A robot vacuum rests its front on one small caster, and this part holds the wheel and swivels with it. Take heights from the floor and distances from the swivel axis.

The wheel is 22 mm in diameter and 13 mm wide. Its axle trails the swivel axis by 7 mm and is a 3 mm steel pin, 18 mm long under a 4.2 mm head 1 mm thick; the wheel spins on it. The swivel stem is 5 mm steel, fixed in this part from below. Its 8 mm head reaches from 22.5 to 24 mm up.

All this turns in a well in the chassis, whose ceiling is 30 mm up and takes the thrust. In front the well is round, 20 mm in radius; behind the swivel axis it runs on 40 mm wide to a flat end 23.3 mm back. Hair should find few ways in. The caster carries 8 N, and perhaps 40 N in a knock. 100,000 a year.

Hair is the enemy here, so the fork is a round cap and not two bare arms. At 38 mm across it fills the well with 1 mm to spare in front and at the sides, and its skirt comes down to 10 mm above the floor. Behind it the well's flat end leaves 4.3 mm, and about 11 mm in the two corners, so hair can still get in over the cap there. The cap can't close these gaps; the well would have to be round there too.

It is moulded in glass-filled nylon, which stays stiff in thin walls and holds pressed steel. Two cheeks, 2.2 mm thick, stand 0.4 mm from the wheel on each side and run down to 7 mm at the axle. The pin is pressed into 2.96 mm bores there, and a wider hole in the skirt lets its head in. Two side cores form these.

The trailing wheel reaches 18 mm back, beyond the skirt's inside, so the skirt is open behind it up to 19 mm.

A 9.5 mm boss on top runs against the well's ceiling and takes the thrust. It also gives the stem 5.6 mm of pressed length above the lead-in.

CAD program (OpenSCAD, mm):

```openscad
// Caster fork.

$fn = 144;

WALL = 2.2;
DRAFT = 0.6;
LEAD_IN = 0.4;
CORNER_R = 1;
FLOOR = 12;
CASTER_TRAIL = 7;
CASTER_D = 22;
CASTER_W = 13;
CASTER_WELL_R = 20;
CASTER_ROOF = 32.2;
STEM_D = 5;

FORK_Z = [24, 26.2];
FORK_R = CORNER_R + 2;
FORK_GAP = CASTER_W / 2 + 0.4;
CASTER_PIN_D = 3;
CASTER_PIN_X = 9;

skirt = FLOOR - 2;
slope = tan(DRAFT);
eps = 0.01;

function arc(x, y, r, from, to, steps = 24) =
    [for (i = [0:steps]) let (a = from + (to - from) * i / steps) [x + r * cos(a), y + r * sin(a)]];

module rect(x0, x1, y0, y1) {
    translate([min(x0, x1), min(y0, y1)]) square([abs(x1 - x0), abs(y1 - y0)]);
}

// The sketch with its sharp corners rounded.
module softened(r) {
    offset(r = r) offset(delta = -r) children();
}

// A thin layer of the sketch, drawn in by the inset, with its top at z.
module slice(z, inset = 0) {
    translate([0, 0, z - eps]) linear_extrude(eps) offset(delta = -inset) children();
}

// A convex pocket that narrows on its way up and has a rounded ceiling.
module well(start, end, r) {
    hull() {
        slice(start) children();
        for (p = arc((end - r - start) * slope + r / cos(DRAFT), end - r, r, 180 - DRAFT, 90, 16))
            slice(p[1], p[0]) children();
    }
}

module body() {
    top = FORK_Z[1];
    boss_r = 9.5 / 2;
    boss_top = CASTER_ROOF - WALL;
    rotate_extrude() polygon(concat(
        [[0, skirt], [CASTER_WELL_R - 1 - (top - skirt) * slope, skirt]],
        arc(CASTER_WELL_R - 1 - FORK_R * slope - FORK_R / cos(DRAFT), top - FORK_R, FORK_R, -DRAFT, 90),
        arc(boss_r - CORNER_R * slope + CORNER_R / cos(DRAFT), top + CORNER_R, CORNER_R, 270, 180 + DRAFT),
        [[boss_r - (boss_top - top) * slope, boss_top], [0, boss_top]]
    ));
}

module wells() {
    // between the cheeks, then outside each of them
    for (x = [[-FORK_GAP, FORK_GAP],
              [FORK_GAP + WALL, CASTER_WELL_R],
              [-CASTER_WELL_R, -FORK_GAP - WALL]])
        well(skirt, FORK_Z[0], CORNER_R) softened(1.5) intersection() {
            circle(CASTER_WELL_R - 3);
            rect(x[0], x[1], -CASTER_WELL_R, CASTER_WELL_R);
        }
}

module wheel_room() {
    hull() {
        slice(skirt) rect(-FORK_GAP, FORK_GAP, 10, 25);
        slice(19, (19 - skirt) * slope) rect(-FORK_GAP, FORK_GAP, 10, 25);
    }
}

module cheek(s) {
    end = CASTER_D / 2 - 4;
    hull() {
        slice(skirt + eps)
            rect(s * FORK_GAP, s * (FORK_GAP + WALL), CASTER_TRAIL - 5, CASTER_TRAIL + 5);
        slice(end + eps, (skirt - end) * slope)
            rect(s * FORK_GAP, s * (FORK_GAP + WALL), CASTER_TRAIL - 5, CASTER_TRAIL + 5);
    }
}

module stem_bore() {
    r = (STEM_D - 0.04) / 2;
    translate([0, 0, FORK_Z[0] - eps]) {
        cylinder(r = r, h = CASTER_ROOF - FORK_Z[0]);
        cylinder(r1 = r + LEAD_IN + eps, r2 = r - 0.1, h = LEAD_IN + 0.1 + eps);
    }
}

module pin_bore(d, start, end) {
    translate([start, CASTER_TRAIL, CASTER_D / 2]) rotate([90, 0, 90])
        cylinder(d = d, h = end - start);
}

difference() {
    union() {
        difference() {
            body();
            wells();
            wheel_room(); // room for the wheel
        }
        for (s = [1, -1]) cheek(s);
    }
    stem_bore();
    pin_bore(CASTER_PIN_D - 0.04, -25, 25);
    pin_bore(CASTER_PIN_D + 1.6, CASTER_PIN_X, 25); // lets the pin's head in
}
```
